In a cycloidal reducer, two steel discs of 10 mm thickness push the output round through rollers. Each roller turns loosely on a fixed, hardened pin of 6 mm and passes through a 10 mm hole in both discs. The discs' centres orbit 1 mm off the pin circle's centre, half a turn apart, so each hole must roll round the roller without jamming or rattling.

The hubs that hold the pins face each other 23.4 mm apart. At peak torque one disc presses on a roller with 750 N across its thickness. Everything runs in grease, in both directions. A reducer holds eight, so plan for 16,000 a year.

The hole and the orbit settle the outside: 10 mm less twice 1 mm leaves 8 mm, and 0.03 mm of play makes 7.97 mm. The bore is 6.03 mm for the same play on the pin. That leaves a wall of 0.97 mm.

One roller of 23.2 mm spans both discs, with 0.2 mm of end play between the hubs. The outer edges have 0.3 mm chamfers.

In the 10 mm hole, 750 N over 10 mm give a contact pressure of about 375 MPa, and 750 / (6 × 10) = 12.5 MPa on the pin. Hardened 100Cr6 carries both and resists wear. The roller is turned, drilled and parted off bar, hardened, then ground outside and in, since both fits are a few hundredths.

The model, in FreeCAD:

```python
"""Output roller."""

import FreeCAD as App
import Part
from FreeCAD import Vector

ECCENTRICITY = 1
DISC_T = 10
DISC_PLAY = 0.1
NEEDLE_W = 13
OUTPUT_PIN_D = 6
DISC_HOLE_D, ROLLER_PLAY = 10, 0.03
ROLLER_D, ROLLER_BORE = DISC_HOLE_D - 2 * ECCENTRICITY - ROLLER_PLAY, OUTPUT_PIN_D + ROLLER_PLAY
GEAR_GAP = DISC_T + NEEDLE_W + 4 * DISC_PLAY
ROLLER_L = GEAR_GAP - 2 * DISC_PLAY

roller = Part.makeCylinder(ROLLER_D / 2, ROLLER_L)
rims = [e for e in roller.Edges if isinstance(e.Curve, Part.Circle)]
roller = roller.makeChamfer(0.3, rims)
roller = roller.cut(Part.makeCylinder(ROLLER_BORE / 2, ROLLER_L + 2, Vector(0, 0, -1)))

result = roller
Part.show(result)
```
